- Forms the recess behind a small flap. Control cables enter below; a window above gives access to terminals. IP54 when shut.
- Panel opening: 310 × 541, in 2.66 sheet. Heights are from its lower edge, widths from its middle.
- The recess floor lies 22 behind the panel's face.
- Three grommets for 38 holes, 55 apart, at height 61. One takes a 400 V, 20 A supply with all its cores in one cable; the others take signals.
- Flap seal: foam 15 wide on the floor, 2 from the opening's sides and top; lower strip at 114 to 130.
- Flap latch at height 208. Its cam reaches 45 down and must catch 15 behind the window's lower edge, where an angle backs the plate.
- M12 flap switch 113 left, at height 200.
- The flap's stay puts up to 1.1 kN on a lug behind the right border, standing on that angle.
- 100 a year.

The plate is a seal face, a cable entry and a window in one, so I fold it as a pan from 2.66 mm DC01. Mild steel is safe here: the supply's cores share one cable, so their fields cancel and the steel round the hole doesn't heat.

The pan's inside matches the 310 × 541 opening. Its sides reach forward to the back of the panel and are welded there. The corners are welded too, since rain runs into this recess. It is powder coated with the panel.

The window is 270 wide and leaves borders of 20 mm at the sides and top, where the foam needs 17. Its lower edge is at height 178: the cam's tip reaches down to 163, which gives the 15 mm of catch. The angle and lug behind it spare the narrow border from carrying the stay alone.

In the lower left corner a 42 mm square of sheet stays in the window, with a 12.5 mm hole for the switch.

CAD program (FreeCAD, mm):

```python
"""Narrow entry plate, seen from the front.

x = 0 and y = 0 are the middle of the panel's opening, 270.5 above its lower edge.
z = 0 is the back of the recess floor, and z points forward.
ENTRY_LOW, FLAP_TOP, GROMMET_Z, LATCH_Z and KEEPER_Z are heights above the floor that the
product stands on; the opening's lower edge lies at 272 there.
"""

import math

import FreeCAD as App
import Part
from FreeCAD import Vector

MEDIUM = 2.66
SENSOR_HOLE = 12.5
CORNER_GAP = 0.2
REBATE = 22
ENTRY_LOW = 272
FLAP_TOP = 813
GROMMET_Z = 333
LATCH_Z = 480
ENTRY_Z, ENTRY_H = (ENTRY_LOW + FLAP_TOP) / 2, FLAP_TOP - ENTRY_LOW
NARROW = dict(x=422, w=310, hinge=97, holes=3, pitch=55, hole=38, grommet=48, switch_side=-1)
FLAP_T = MEDIUM
ENTRY_BORDER = 20
FLAP_SWITCH_INSET = 42
CAM_REACH = 45
CAM_LAP = 15
KEEPER_Z = LATCH_Z - CAM_REACH + CAM_LAP


def spread(count, pitch):
    """Even places about 0."""
    return [(k - (count - 1) / 2) * pitch for k in range(count)]


def drill(points, d):
    """Cutters for holes through the face of the plate."""
    return [Part.makeCylinder(d / 2, 3 * FLAP_T, Vector(x, y, -FLAP_T)) for x, y in points]


def block(w, h, z0, z1, at=(0, 0)):
    """A pad of w x h from z0 to z1."""
    return Part.makeBox(w, h, z1 - z0, Vector(at[0] - w / 2, at[1] - h / 2, z0))


def rounded(points, radii):
    """Face with square corners at the points, each rounded to its own radius."""
    starts, ends, arcs = [], [], []
    for k, (corner, r) in enumerate(zip(points, radii)):
        back = (points[k - 1] - corner).normalize()
        ahead = (points[(k + 1) % len(points)] - corner).normalize()
        start, end = corner + back * r, corner + ahead * r
        middle = corner + (back + ahead) * (r * (1 - math.sqrt(0.5)))
        starts.append(start)
        ends.append(end)
        arcs.append(Part.Arc(start, middle, end).toShape() if r else None)
    edges = []
    for k, arc in enumerate(arcs):
        edges.append(Part.LineSegment(ends[k - 1], starts[k]).toShape())
        if arc:
            edges.append(arc)
    return Part.Face(Part.Wire(edges))


def channel(w, depth, t, length):
    """A U along Y, w wide outside, its back on z = 0 and its legs reaching to depth."""
    outer, inner, y = w / 2, w / 2 - t, -length / 2
    points = [(-outer, depth), (-outer, 0), (outer, 0), (outer, depth),
              (inner, depth), (inner, t), (-inner, t), (-inner, depth)]
    section = rounded([Vector(x, y, z) for x, z in points], [0, 2 * t, 2 * t, 0, 0, t, t, 0])
    return section.extrude(Vector(0, length, 0))


def pan(w, h, depth, t):
    """A sheet with four folded edges and relieved corners; its outside face lies on z = 0."""
    along = channel(w, depth, t, h - 4 * t)
    across = channel(h, depth, t, w - 4 * t)
    across.rotate(Vector(0, 0, 0), Vector(0, 0, 1), 90)
    return along.fuse(across).removeSplitter()


def tight_pan(w, h, depth, t):
    """A pan whose edges meet at the corners; these and their reliefs are welded shut, and the beads aren't drawn"""
    root, short = 2 * t, 2 * (t + CORNER_GAP)
    edges = []
    for side in (-1, 1):
        edges.append(block(t, h - short, root, depth, (side * (w - t) / 2, 0)))
        edges.append(block(w - short, t, root, depth, (0, side * (h - t) / 2)))
    return pan(w, h, depth, t).multiFuse(edges).removeSplitter()


def flap_switch_at(entry):
    return (entry["switch_side"] * (entry["w"] / 2 - FLAP_SWITCH_INSET), KEEPER_Z - ENTRY_BORDER + FLAP_SWITCH_INSET - ENTRY_Z)


entry = NARROW

half, low, high = entry["w"] / 2 - ENTRY_BORDER, KEEPER_Z - ENTRY_Z, ENTRY_H / 2 - ENTRY_BORDER
ear, side = FLAP_SWITCH_INSET, entry["switch_side"]
corners = [(-half, low), (half - ear, low), (half - ear, low + ear), (half, low + ear), (half, high), (-half, high)]

part = tight_pan(entry["w"] + 2 * FLAP_T, ENTRY_H + 2 * FLAP_T, REBATE, FLAP_T)
window = rounded([Vector(side * u, v, -FLAP_T) for u, v in corners], [6] * len(corners))
part = part.cut(window.extrude(Vector(0, 0, 3 * FLAP_T)))
holes = drill([(u, GROMMET_Z - ENTRY_Z) for u in spread(entry["holes"], entry["pitch"])], entry["hole"])
holes += drill([flap_switch_at(entry)], SENSOR_HOLE)
for hole in holes:
    part = part.cut(hole)

result = part.removeSplitter()
Part.show(result)
```
